In a toy robot's shoulder, a spring presses the output gear against its shaft as a slipping clutch. This piece closes the shaft's inner end and holds the spring. It also supports that end in the gearbox. Datum: the shaft's end face, positive away from the shaft.

- Nylon shaft: a 4.6 mm spigot from 0 to −1.6, with a 2.1 mm pilot on its axis for a 2.6 mm tapping screw. The screw's head is 4.9 mm across and 2.15 mm high.
- Spring: 9 mm outside, 7 mm inside, to be seated at −1.5. It pushes with 25 N, and 29 N while the clutch slips.
- ABS gearbox: a bearing bore of about 9.1 mm from −0.5 to +3.25. It ends in a thrust face with a 5.8 mm hole, 0.55 mm deep, in the middle.
- Radial load about 10 N; slow swings of 110°; light grease.
- Needed: 200,000 a year.

One small turned shape can do all three jobs. Its outside, 9 mm across, is the journal and runs in the gearbox over 3.6 mm of length. The face at −1.5 is the spring's seat, and a 4.64 mm socket centres the cap on the shaft's spigot.

The socket's floor rests on the shaft's end, so the screw clamps solid material and the spring's length doesn't depend on how hard it is tightened. The screw's head sits in a 5.2 mm well, with a floor of 1.2 mm beneath it. It stands out slightly, into the hole of the thrust face. The cap ends at +3.1, which leaves 0.15 mm of end play.

I choose acetal because it slides well on ABS with little grease. At 200,000 a year it is injection moulded. The mould parts at the spring's seat, which keeps the parting line off the journal.

The part in CadQuery (millimetres):

```python
"""Clutch cap. Seats the clutch spring, and is the output shaft's inner journal.

Its axis is x. The shaft's end face, the brief's datum, lies at x = 16, and the brief's positive direction is -x.
"""

import cadquery as cq

LEAD = 0.3  # lead-in of the journal and the socket
CLEAR_D = 2.8
WELL_D = 5.2
CLUTCH_X = (17.5, 27, 31)
CAP_X, CAP_D, CAP_SOCKET_D = (12.9, 14.8, 16), 9, 4.6  # the clutch cap's end, its screw's seat and the shaft's end

(end, seat, socket), face, r, fit = CAP_X, CLUTCH_X[0], CAP_D / 2, CAP_SOCKET_D / 2 + 0.02
cap = (
    cq.Workplane("XY")
    .polyline([
        (end, WELL_D / 2),
        (end, r - LEAD),
        (end + LEAD, r - 0.04),
        (face, r),
        (face, fit + LEAD),
        (face - LEAD, fit),
        (socket, fit),
        (socket, CLEAR_D / 2),
        (seat, CLEAR_D / 2),
        (seat, WELL_D / 2),
    ])
    .close()
    .revolve(360, (0, 0, 0), (1, 0, 0))
)

result = cap
```
